This part cools one channel of a hi-fi amplifier without a fan. Loud music puts up to 53 W into it, and it must stay below 90 °C in a 25 °C room. Two per product make 6,000 a year.

Datum (mm): x from the vertical face that takes the devices, y from its middle, z from the case floor. M3 screws hold two power transistors at y ±30, z 34; a bias transistor at y 0, z 25; a thermistor at y 10, z 34; and two board brackets at y ±50, z 20. M4 screws come up through the floor at x 4, y ±35 and reach 6.8 above it.

The cover is at z 84.3, the case wall at x 63.8, and the next sink's centre 122 away in y. Beside the front sink, a cover screw comes through the wall to x 60, at y 48, z 18.8. Air enters through floor slots from x 11 to 57 and leaves through the cover above them. A disc player may stand on the cover.

Rising air wants upright, open channels, and a constant section gives them cheaply. I extrude 6063-T6, saw it to 80 mm, face the foot, drill, tap and anodise it black.

The base is 120 × 8 mm, with 12 fins 50 mm long. They taper from 3 to 2 mm for the die, and the 10 mm pitch leaves channels at least 7 mm wide beyond the root radii. Fins and device face total about 0.106 m². At 8 W/m²K this gives 1.18 K/W, so 53 W raises the sink by 63 K to 88 °C: barely inside with the cover clear, to be tested. A player on the cover slows the air, and below 7.7 W/m²K the sink passes 90 °C, so the test needs one in place.

All six M3 holes fall midway between fins, so the drill runs clean through the base. The two M4 holes enter the foot end, 12 mm deep. They leave 2 mm of base on each side, and a fin stands behind each. The sink ends 4.3 mm below the cover, 5.8 mm from the wall and 2 mm from the tip of the cover screw.

The model, in FreeCAD:

```python
"""Heat sink."""

import FreeCAD as App
import Part
from FreeCAD import Vector

SINK_W = 120
SINK_H = 80
SINK_BASE = 8
FINS, FIN_PITCH, FIN_L, FIN_ROOT, FIN_TIP = 12, 10, 50, 3, 2
SINK_SCREW_Y, SINK_SCREW_DEPTH = (-35, 35), 12
OUTPUT_Y = (-30, 30)
SENSOR_Y = 10
DEVICE_Z = 34
BIAS_Z = 25
BRACKET_Y = (-50, 50)
BRACKET_Z = 20
SINK_TAPS = [(0, BIAS_Z), *[(y, DEVICE_Z) for y in (*OUTPUT_Y, SENSOR_Y)], *[(y, BRACKET_Z) for y in BRACKET_Y]]


def sink_section():
    points = [(0, -SINK_W / 2), (SINK_BASE, -SINK_W / 2)]
    for i in range(FINS):
        y = (i - (FINS - 1) / 2) * FIN_PITCH
        points += [
            (SINK_BASE, y - FIN_ROOT / 2),
            (SINK_BASE + FIN_L, y - FIN_TIP / 2),
            (SINK_BASE + FIN_L, y + FIN_TIP / 2),
            (SINK_BASE, y + FIN_ROOT / 2),
        ]
    points += [(SINK_BASE, SINK_W / 2), (0, SINK_W / 2)]
    points.append(points[0])
    return Part.Face(Part.makePolygon([Vector(x, y, 0) for x, y in points]))


def upright_edges(shape, x):
    """Edges along Z at the given x, without the outer corners of the base."""
    edges = []
    for edge in shape.Edges:
        c = edge.CenterOfMass
        if abs(c.z - SINK_H / 2) < 0.01 and abs(c.x - x) < 0.01 and abs(c.y) < SINK_W / 2 - 1:
            edges.append(edge)
    return edges


screw_holes = [
    Part.makeCylinder(2, SINK_SCREW_DEPTH, Vector(SINK_BASE / 2, y, 0))
    for y in SINK_SCREW_Y
]
taps = [
    Part.makeCylinder(1.5, SINK_BASE + 1, Vector(0, y, z), Vector(1, 0, 0))
    for y, z in SINK_TAPS
]

sink = sink_section().extrude(Vector(0, 0, SINK_H))
sink = sink.makeFillet(2, upright_edges(sink, SINK_BASE))
sink = sink.makeFillet(0.8, upright_edges(sink, SINK_BASE + FIN_L))
sink = sink.cut(screw_holes + taps)

result = sink
Part.show(result)
```
